The fixed foot of a 210 kg robot arm carries the arm's first reducer. Millimetres from floor face and turning axis, x forward.
- Floor: 300 square plates centred at (±390, ±390); M24 bolts at (±300, ±425), (±425, ±300); 20 mm pins at (362, 362), (−362, −362).
- Reducer: face z 295, spigot 380 × 20, tail 366 down to z 226.5 in oil, 20 M16 on 420.
- Stop lever: radial 25 mm shoulder screw, M20 thread, at 36°, radius 252, z 180; M10 buffers 66 to each side, z 134; toes land 110 out, z 144, with 80 kN.
- Cable box: rear x −508; M6 at y ±140, z 41 and 83; M6 earth screw at y −100, z 83; cables at z 63, then up through the base's floor near (−410, −72).
- Guard: M6 at radius 482, z 126, at 15, 65, 115, 165° and opposite.
- Zero mark: radius 520, 154°, z 350.

Tilting 49 kN m, turning 35 kN m; 1,000 a year.

The base must spread 49 kN m from a 420 mm screw circle to bolts on a 1,040 mm circle. The worst bolt sees 4 × 49 / (8 × 1.04) = 24 kN.

I choose ductile iron, sand-cast over a core: a thousand a year repays the pattern, and one casting holds drum, skirt, oil room and stop bosses.

- A central drum carries the reducer. A 14 mm floor and eight radial ribs, 12 mm thick, lead its load out to the skirt.
- The four feet stand 3 mm below the skirt, so on the underside only they are milled, and only they touch the plates.
- Each M24 bolt passes through a boss, with a spot-faced seat 52 mm up. The feet are cored out between the bosses to avoid thick metal.
- A 15 mm floor closes the oil room under the reducer, and a drilled way leads to a drain plug at the side. Left as cast, the room's wall and floor would clear the reducer's tail by only 1.5 mm, and a sand casting of this size can stray by 2 mm, so the reducer might not seat. Both are therefore milled along with the spigot's seat: the wall to 372 mm diameter, 3 mm off the tail, and the floor to z 224, 2.5 mm below it.
- Cast anvils under the stop lever's toes take the 80 kN directly, past the buffers.
- A tapered post carries the zero mark.

The part in FreeCAD (millimetres):

```python
"""Base."""

import math
import FreeCAD as App
import Part
from FreeCAD import Vector

A1_Z = 365
STOCK = 4  # on cast faces that are machined
PITCH = {3: 0.5, 5: 0.8, 6: 1, 8: 1.25, 10: 1.5, 12: 1.75, 16: 2, 20: 2.5, 24: 3}
CLEAR = {3: 3.4, 5: 5.5, 6: 6.6, 8: 9, 10: 11, 12: 13.5, 16: 17.5, 20: 22, 24: 26}
PORT_R = 26
PORT_APART = 68

# Main reducer
MAIN_D, MAIN_HEIGHT = 460, 135
MAIN_NECK, MAIN_FLANGE = 6, 64  # neck: from the output face to the case's flange
MAIN_SPIGOT, MAIN_SPIGOT_LENGTH, MAIN_TAIL = 380, 20, 366
MAIN_CASE_BOLTS = (420, 20, 16)  # circle, count, thread
MAIN_SEAT = MAIN_NECK + MAIN_FLANGE

FOOT = [(3, 503, 3.2), (44, 498, 3.15), (60, 496, 2.95), (85, 493, 2.4), (104, 491, 2.06), (112, 490, 2)]  # height, half width, fullness
FOOT_BOLT, FOOT_PIN, FOOT_SEAT = (300, 425), 362, 52
FOOT_BOSS_R, FOOT_SOLE = 36, 34  # each foot is cored out between its two bolt bosses, down to its sole
BASE_WALL, FLOOR_Z, POST_R, POST_ANGLE = 14, 112, 520, 154
GUARD_R, GUARD_TOP_R, GUARD_TOP, GUARD_T, GUARD_SCREW_Z = 485, 465, 350, 2, 126
GUARD_SCREWS = (15, 65, 115, 165)
PAWL_X = 252
PAWL_Z = 180
PAWL_ANGLE = 36
PAWL_T = 20
PAWL_ARM = 110
PAWL_HUB = 26
PAWL_BUFFER, ANVIL_GAP = 66, 10  # an arm lies level on its buffer, so far from the pivot, and its toe so far over a cast anvil
SHOULDER_D = 25
SHOULDER_THREAD = 20
SHOULDER_STUD = 27
SHOULDER_SUNK = 29
JUNCTION_X, JUNCTION_Z, BOX_PORT_V = -508, 125, -62
X, Y, Z = Vector(1, 0, 0), Vector(0, 1, 0), Vector(0, 0, 1)


def pos(x, y, z=0):
    return App.Placement(Vector(x, y, z), App.Rotation())


def turn(axis, angle):
    return App.Placement(Vector(0, 0, 0), App.Rotation(axis, angle))


def offset(plane, distance):
    return plane * pos(0, 0, distance)


def place(plane, shape):
    return shape.transformed(plane.toMatrix())


def facing(origin, normal, across=None):
    """A work plane that looks along normal."""
    across = across or (Y if abs(normal.x) > 0.99 else X)
    return App.Placement(Vector(*origin), App.Rotation(across, normal.cross(across), normal, "ZXY"))


def polar(r, angle):
    return r * math.cos(math.radians(angle)), r * math.sin(math.radians(angle))


def circle_of(d, count):
    return [polar(d / 2, 180 / count + 360 * k / count) for k in range(count)]


def corners(u, v):
    return [(u, v), (-u, v), (-u, -v), (u, -v)]


def half_section(points):
    """A face to revolve about Z: (diameter, height) or (diameter, height, corner radius)."""
    spots = [Vector(p[0] / 2, 0, p[1]) for p in points]
    bends = []
    for k, p in enumerate(points):
        spot = spots[k]
        if len(p) > 2:
            u = (spots[k - 1] - spot).normalize()
            v = (spots[(k + 1) % len(spots)] - spot).normalize()
            half = u.getAngle(v) / 2
            reach = p[2] / math.tan(half)
            middle = (u + v).normalize() * (p[2] / math.sin(half) - p[2])
            bends.append((spot + u * reach, spot + middle, spot + v * reach))
        else:
            bends.append((spot,))
    edges = []
    for a, b in zip(bends, bends[1:] + bends[:1]):
        if len(a) > 1:
            edges.append(Part.Arc(*a).toShape())
        edges.append(Part.makeLine(a[-1], b[0]))
    return Part.Face(Part.Wire(edges))


def spun(plane, points):
    return place(plane, half_section(points).revolve(Vector(0, 0, 0), Z, 360))


def rod(plane, d, z0, z1, d1):
    """A cone that ends at d1, along the plane's normal."""
    return place(offset(plane, z0), Part.makeCone(d / 2, d1 / 2, z1 - z0))


def taut(circles, inset=0):
    """The outline of a band round circles (u, v, r), anticlockwise."""
    circles = [(Vector(u, v, 0), r - inset) for u, v, r in circles]
    runs = []
    for (a, ra), (b, rb) in zip(circles, circles[1:] + circles[:1]):
        way = b - a
        angle = math.atan2(way.y, way.x) - math.acos((ra - rb) / way.Length)
        out = Vector(math.cos(angle), math.sin(angle), 0)
        runs.append((a + out * ra, b + out * rb, b, rb, angle))
    edges = []
    for (p, q, centre, r, start), (following, _, _, _, end) in zip(runs, runs[1:] + runs[:1]):
        half = start + ((end - start) % (2 * math.pi)) / 2
        middle = centre + Vector(math.cos(half), math.sin(half), 0) * r
        edges += [Part.makeLine(p, q), Part.Arc(q, middle, following).toShape()]
    return Part.Wire(edges)


def oblong(u, v, r):
    """The corner circles of a rounded rectangle."""
    return [(a, b, r) for a, b in corners(u / 2 - r, v / 2 - r)]


def stack(plane, circles, levels):
    """A solid through one outline at several (height, inset)."""
    return Part.makeLoft([place(offset(plane, z), taut(circles, inset)) for z, inset in levels], True, True)


def prism(plane, circles, z0, z1):
    return place(offset(plane, z0), Part.Face(taut(circles)).extrude(Z * (z1 - z0)))


def even_spline(points, first, last):
    """A cubic spline through points at even parameters, with its first and last tangents."""
    n = len(points) - 1
    sweep = [(points[0] + first * (1 / 3), 0)]
    for k in range(1, n):
        before, after = 3 if k == 1 else 2, 3 if k == n - 1 else 2
        known, share = sweep[-1]
        pivot = 12 - before - after - before * share
        sweep.append(((points[k] * 12 - known * before) * (1 / pivot), after / pivot))
    poles = [points[-1], points[-1] - last * (1 / 3)]
    for known, share in reversed(sweep[1:]):
        poles.append(known - poles[-1] * share)
    poles += [sweep[0][0], points[0]]
    poles.reverse()
    curve = Part.BSplineCurve()
    curve.buildFromPolesMultsKnots(poles, [4] + [1] * (n - 1) + [4], [float(k) for k in range(n + 1)], False, 3)
    return curve.toShape()


def section(x, y0, y1, z0, z1, n):
    """The outline across X at x. n: 2 an ellipse, 6 nearly square."""
    y, half, mid, edges = (y0 + y1) / 2, (y1 - y0) / 2, (z0 + z1) / 2, []
    for high in (z1 - mid, z0 - mid):
        turns = [k * math.pi / 400 for k in range(401)]
        rise = [abs(math.sin(t)) ** (2 / n) if 0 < k < 400 else 0 for k, t in enumerate(turns)]
        fine = [complex(y + half * math.copysign(abs(math.cos(t)) ** (2 / n), math.cos(t)), mid + high * r) for t, r in zip(turns, rise)]
        run = [0]
        for a, b in zip(fine, fine[1:]):
            run.append(run[-1] + abs(b - a))
        points = [fine[0]]
        for k in range(1, 16):
            s = run[-1] * k / 16
            i = max(j for j in range(400) if run[j] <= s)
            points.append(fine[i] + (fine[i + 1] - fine[i]) * (s - run[i]) / (run[i + 1] - run[i]))
        points.append(fine[-1])
        way = Vector(0, 0, math.copysign(run[-1] / 16, high))
        edges.append(even_spline([Vector(x, p.real, p.imag) for p in points], way, way * -1))
    return Part.Wire(edges)


def body(rows, at, count=24):
    """A smooth solid along X through rows (x, y0, y1, z0, z1, n), resampled evenly so that it never overshoots them."""
    gaps = [math.hypot(b[0] - a[0], max(abs(v - u) for u, v in zip(a[1:5], b[1:5]))) for a, b in zip(rows, rows[1:])]
    rates = [[(v - u) / h for u, v in zip(a, b)] for a, b, h in zip(rows, rows[1:], gaps)]
    slopes = [rates[0], *([2 * p * q / (p + q) if p * q > 0 else 0 for p, q in zip(a, b)] for a, b in zip(rates, rates[1:])), rates[-1]]
    outlines = []
    for i in range(count):
        s, k = i * sum(gaps) / (count - 1), 0
        while k < len(gaps) - 1 and s > gaps[k]:
            s, k = s - gaps[k], k + 1
        t, h = s / gaps[k], gaps[k]
        row = [(1 + 2 * t) * (1 - t) ** 2 * a + t * (1 - t) ** 2 * h * p + t * t * (3 - 2 * t) * b + t * t * (t - 1) * h * q for a, b, p, q in zip(rows[k], rows[k + 1], slopes[k], slopes[k + 1])]
        outlines.append(place(at, section(*row)))
    return Part.makeLoft(outlines, True, False, False, 8)


CENTRE, LEAD_IN = [(0, 0)], 0.8


def holes(face, spots, d, depth, kind="drill", through=True):
    """Holes that enter a face. kind: drill, ream or tap; a tapped hole has its thread as d."""
    core = {"drill": d, "ream": d - 0.2, "tap": round(d - PITCH.get(d, 0) + 0.01, 1)}[kind]
    core_depth = depth + (2 * PITCH[d] if kind == "tap" and not through else 0)
    lead = 0.4 * (kind == "ream")
    tip = [(0, -depth)] if through else [(core, -depth), (core, -core_depth), (0, -core_depth - 0.3 * core)]
    profile = [(0, 0), (d + 2 * lead, 0), (d, -lead), (d, -depth), *tip]
    profile = list(dict.fromkeys(profile))
    return [spun(face * pos(*spot), profile) for spot in spots]


def clearance(face, spots, thread, depth):
    return holes(face, spots, CLEAR[thread], depth)


def tapped(face, spots, thread, depth, through=False):
    return holes(face, spots, thread, depth, "tap", through)


def milled(floor, d, height, fit=False, spots=CENTRE):
    """Round milled cuts that stand on floor. fit: the wall is a seat, to be gauged to IT7."""
    outer = [(d, 0), (d, height - LEAD_IN), (d + 2 * LEAD_IN, height)] if fit else [(d, 0), (d, height)]
    return [spun(floor * pos(*spot), outer + [(0, height), (0, 0)]) for spot in spots]


def dimple(face):
    """The conical mark that a zeroing cartridge's pin finds."""
    return holes(offset(face, 1), CENTRE, 8, 2, through=False)


def port_outline(more=0):
    return [(way * PORT_APART / 2, 0, PORT_R + more) for way in (1, -1)]


def case_seat(face):
    """Face and register for a reducer's case."""
    return [
        milled(face, MAIN_D + 18, STOCK + 1),
        milled(offset(face, -MAIN_SPIGOT_LENGTH - 2), MAIN_SPIGOT, MAIN_SPIGOT_LENGTH + 2, fit=True),
    ]


def case_threads(face):
    d, count, m = MAIN_CASE_BOLTS
    return tapped(face, circle_of(d, count), m, 27)


def case_room(face):
    """The cored oil chamber behind a reducer, with its print."""
    return rod(face, MAIN_TAIL + 3, MAIN_SEAT - MAIN_HEIGHT - 5, STOCK + 30, MAIN_TAIL + 7)


A1_FACE = facing((0, 0, A1_Z), Z)
BASE_SEAT, BASE_UNDER = offset(A1_FACE, -MAIN_SEAT), facing((0, 0, 0), Z * -1)
JUNCTION = facing((JUNCTION_X, 0, JUNCTION_Z), X * -1, Y * -1)
BOX_SCREWS = [(u, v) for u in (-140, 140) for v in (-84, -42)]
FOOT_BOLTS = corners(*FOOT_BOLT) + corners(*FOOT_BOLT[::-1])
GUARD_LEAN = math.degrees(math.atan2(GUARD_R - GUARD_TOP_R, GUARD_TOP - FLOOR_Z))
BOX_PORT, BOX_EARTH = pos(0, BOX_PORT_V), (100, -42)
BASE_PORT = [(-405, 30, 48), (-392, -92, 48)]


def guard_radius(z):
    return GUARD_R - (z - FLOOR_Z) * math.tan(math.radians(GUARD_LEAN))


def on_guard(angle):
    """The guard's outer skin at a screw."""
    return turn(Z, angle) * pos(guard_radius(GUARD_SCREW_Z), 0, GUARD_SCREW_Z) * turn(Y, 90 - GUARD_LEAN)


GUARD_SEATS = [on_guard(half + a) for half in (0, 180) for a in GUARD_SCREWS]
BUFFER_H = 20
PAWL_POST, PAWL_SOLE = turn(Z, PAWL_ANGLE) * pos(PAWL_X, 0, 0), PAWL_Z - PAWL_HUB
PAWL_SEAT = PAWL_POST * facing((0, 0, PAWL_Z), X)
A1_BUFFERS = tapped(PAWL_POST * pos(PAWL_T / 2, 0, PAWL_SOLE - BUFFER_H), [(0, PAWL_BUFFER), (0, -PAWL_BUFFER)], 10, 16)
ANVILS = [PAWL_POST * pos(PAWL_T / 2, way * PAWL_ARM, PAWL_SOLE - ANVIL_GAP) for way in (1, -1)]
BASE_CUTS = [
    milled(BASE_UNDER, 260, STOCK + 1, spots=corners(FOOT_PIN, FOOT_PIN)),  # feet
    *case_seat(BASE_SEAT),
    milled(offset(BASE_SEAT, MAIN_SEAT - MAIN_HEIGHT - 6), MAIN_TAIL + 6, 50),  # wall and floor, so that the reducer's tail clears them however the casting strays
    milled(facing((0, 0, FOOT_SEAT), Z), 47, 3, spots=FOOT_BOLTS),  # bolt seats
]
DRAIN_Y = -246
DRAIN_FACE = facing((0, DRAIN_Y, 230), Y * -1)
BASE_DRAIN = tapped(DRAIN_FACE, CENTRE, 16, 14)  # behind the cable guard, on the -y side
BASE_OILWAY = holes(DRAIN_FACE, CENTRE, 8, 63)
BASE_HOLES = [
    *case_threads(BASE_SEAT),
    *clearance(facing((0, 0, FOOT_SEAT), Z), FOOT_BOLTS, 24, FOOT_SEAT),
    *holes(BASE_UNDER, corners(FOOT_PIN, FOOT_PIN)[1::2], 20, 22, "ream", False),
    *tapped(JUNCTION, [*BOX_SCREWS, BOX_EARTH], 6, 12),
    *dimple(pos(*polar(POST_R, POST_ANGLE), GUARD_TOP)),
    *[tool for seat in GUARD_SEATS for tool in tapped(offset(seat, -GUARD_T), CENTRE, 6, 12)],
    *BASE_DRAIN,
    *holes(PAWL_SEAT, CENTRE, SHOULDER_D, SHOULDER_SUNK, "ream", False),
    *tapped(offset(PAWL_SEAT, -SHOULDER_SUNK), CENTRE, SHOULDER_THREAD, SHOULDER_STUD + 5),
    *A1_BUFFERS,
]
UPRIGHT = facing((0, 0, 0), X * -1, Z)


def base_skin():
    lip, top = 2 * (GUARD_T + 0.15), BASE_SEAT.Base.z + STOCK
    skin = body([(z, -w, w, -w, w, n) for z, w, n in FOOT], UPRIGHT, count=12)
    parts = [spun(pos(0, 0), [(0, 100), (2 * guard_radius(100) - lip, 100), (2 * guard_radius(140) - lip, 140), (924, 140, 4), (921, FLOOR_Z + 2, 4), (488, FLOOR_Z + 2, 25), (472, top), (0, top)])]
    for k in range(4):
        parts.append(stack(turn(Z, 90 * k), [(*FOOT_BOLT, 28), (*FOOT_BOLT[::-1], 28)], [(-STOCK, 1), (8, 0)]))
    skin = skin.multiFuse(parts)
    skin = skin.cut([stack(facing((*spot, 0), Z, Vector(*spot, 0)), [(0, 0, 26), (50, 0, 32)], [(FOOT_SEAT + 2, 0), (FLOOR_Z + 1, -2)]) for spot in FOOT_BOLTS])
    parts = [
        stack(pos(JUNCTION_X + 25, 0), oblong(50, 340, 12), [(5, 0), (104, 0)]),
        spun(pos(*polar(POST_R - 4, POST_ANGLE)), [(0, 5), (62, 5), (48, GUARD_TOP, 6), (0, GUARD_TOP)]),  # zeroing post
        stack(PAWL_POST * pos(-15, 0), oblong(30, 56, 5), [(100, -3), (PAWL_Z - 24, 0), (PAWL_Z + 28, 0)]),
        stack(pos(0, DRAIN_Y + 15), oblong(40, 30, 5), [(100, -3), (216, 0), (244, 0), (250, 1)]),
    ]
    for way, anvil in zip((1, -1), ANVILS):  # a buffer's boss and its anvil
        parts.append(stack(PAWL_POST, [(PAWL_T / 2, way * PAWL_BUFFER, 22), (PAWL_T / 2, way * PAWL_ARM, 12)], [(100, -2), (PAWL_SOLE - BUFFER_H, 0)]))
        parts.append(rod(anvil, 44, -44, 0, 36))
    return skin.multiFuse(parts)


def base_rooms():
    levels = ((-50, 482, 350), (3, 486, 350), (42, 481, 342), (72, 477, 420), (FLOOR_Z - BASE_WALL + 2, 470, 468))
    under = Part.makeLoft([place(pos(0, 0, z), taut(oblong(2 * w, 2 * w, r))) for z, w, r in levels], True, True)
    under = under.fuse(spun(pos(0, 0), [(0, 90), (540, 90), (540, 101), (452, 101, 30), (440, 209, 25), (0, 209)]))
    ribs = [place(turn(Z, 22.5 + 45 * k), Part.makeBox(340, 12, 190, Vector(370 - 170, -6, 30))) for k in range(8)]
    under = under.cut(ribs)
    under = under.cut([stack(turn(Z, 90 * k), [(*FOOT_BOLT, FOOT_BOSS_R), (*FOOT_BOLT[::-1], FOOT_BOSS_R)], [(-60, 1), (FOOT_SOLE, -1)]) for k in range(4)])
    under = under.cut([rod(pos(*spot), 2 * FOOT_BOSS_R, FOOT_SOLE - 1, 110, 2 * FOOT_BOSS_R + 18) for spot in FOOT_BOLTS])
    under = under.cut(stack(PAWL_POST * pos(-48, 0), oblong(56, 48, 12), [(PAWL_Z - 22, 1), (215, -1)]))  # takes the shoulder screw's thread
    under = under.fuse(stack(pos(0, 0), BASE_PORT, [(60, 0), (150, 2)]))
    under = under.fuse(prism(JUNCTION * BOX_PORT, port_outline(5), -70, 20))
    return [under, case_room(BASE_SEAT)]


base = base_skin()
for room in base_rooms():
    base = base.cut(room)
for tools in BASE_CUTS:
    base = base.cut(tools)
base = base.cut(BASE_HOLES)
base = base.cut(BASE_OILWAY)

result = base.removeSplitter()
Part.show(result)
```
